Two bridges span a pack conveyor, and each stands on two posts outside the conveyor's 10 mm side plates. Heights are from the roller axes. The side plates reach from −45 to 28 and have M8 threads at 14 and −22, 5 mm to the rear of each bridge's middle. The bridges are 50 by 28 mm bars laid flat, with two M8 threads in each end, 30 apart; their middles are at 271, and on one bridge also at 242. One post holds a 16 mm rod that slides crosswise at 51 to set the lane. Two hold a fixed rail by an M6 thread at 80. One carries a 15 mm square sensor bar on its rear edge, with screws at 110 and 220. Somebody may lean on a bridge with 300 N. We need 80 posts a year.

The four posts have different duties, but one piece can do them all if it carries every hole. I prefer that to four drawings and four small batches. It is a laser-cut aluminium flat, 56 mm wide, 15 thick and 351 long, from −66 to 285.

Besides the rod's hole it has ten screw holes, as it couldn't be mounted without them: 9 mm holes at 14 and −22, 5 mm to the rear of its middle, and at 242 and 271, 15 mm to each side of the middle; a 6.6 mm hole at 80, in the middle; M6 threads 12 mm deep in the rear edge at 110 and 220; and an M6 thread from the front edge into the rod's hole at 51.

The width takes the bars' 50 mm. The thickness serves the threads in the edges: M6 for the sensor bar, and an M6 set screw that locks the sliding rod. The rod's 16 mm hole is reamed.

Leaning sideways puts 150 N on each post, as the bar joins the two. If it acts at the upper bar, the weakest section is at the rod's hole: 150 × 220 / ((56 − 16) × 15² / 6) = 22 MPa, or 23 MPa with the set screw's thread taken off. At the foot, the two M8 screws are 36 mm apart, and a lean along the belt can fall almost wholly on one post. It then loads the upper screw with 300 × 293 / 36 = 2.4 kN, which is 67 MPa of shear on its 36.6 mm² and harmless.

The part in CadQuery (millimetres):

```python
"""Bridge upright."""

from math import radians, tan
import cadquery as cq

PITCH = {6: 1}
BRIDGE_TOP = 285
UPRIGHT = (15, 56)
RAIL_Z = (63, 80)


def blind_hole(mouth, d, depth):
    """A threaded blind hole that runs from its mouth towards -y, with its core drilled deeper."""
    core, bottom = (d - PITCH[d]) / 2, depth + 3 * PITCH[d]
    return (
        cq.Workplane("XY", origin=mouth)
        .polyline([
            (0, 0),
            (d / 2, 0),
            (d / 2, -depth),
            (core, -depth),
            (core, -bottom),
            (0, -bottom - core / tan(radians(59))),
        ])
        .close()
        .revolve(360, (0, 0), (0, 1))
    )


def make_bridge_upright():
    """Post of a bridge over the belt."""
    bottom = -66
    edge = UPRIGHT[1] / 2  # y runs to the rear
    rod_z = RAIL_Z[0] - 12

    part = (
        cq.Workplane("YZ", origin=(-UPRIGHT[0] / 2, 0, (bottom + BRIDGE_TOP) / 2))
        .rect(UPRIGHT[1], BRIDGE_TOP - bottom)
        .extrude(UPRIGHT[0])
        .edges("|X")
        .fillet(3)
    )
    part = (
        part.faces(">X")
        .workplane(origin=(0, 0, 0))
        .pushPoints([(0, rod_z)])
        .hole(16)
    )

    side = cq.Workplane("YZ", origin=(-UPRIGHT[0] / 2, 0, 0))
    part = part.cut(
        side.pushPoints([(5, z) for z in (14, -22)])  # conveyor's side plate
        .circle(9 / 2)
        .extrude(UPRIGHT[0])
    )
    part = part.cut(
        side.pushPoints([(y, z) for z in (242, 271) for y in (-15, 15)])  # bridge bars
        .circle(9 / 2)
        .extrude(UPRIGHT[0])
    )
    part = part.cut(
        side.center(0, RAIL_Z[1]).circle(6.6 / 2).extrude(UPRIGHT[0])  # fixed rail
    )
    for z in (110, 220):  # sensor bar
        part = part.cut(blind_hole((0, edge, z), 6, 12))

    # set screw that locks the rod
    set_screw = cq.Workplane("XZ", origin=(0, -edge, rod_z)).circle(6 / 2).extrude(-22)
    return part.cut(set_screw)


result = make_bridge_upright()
```
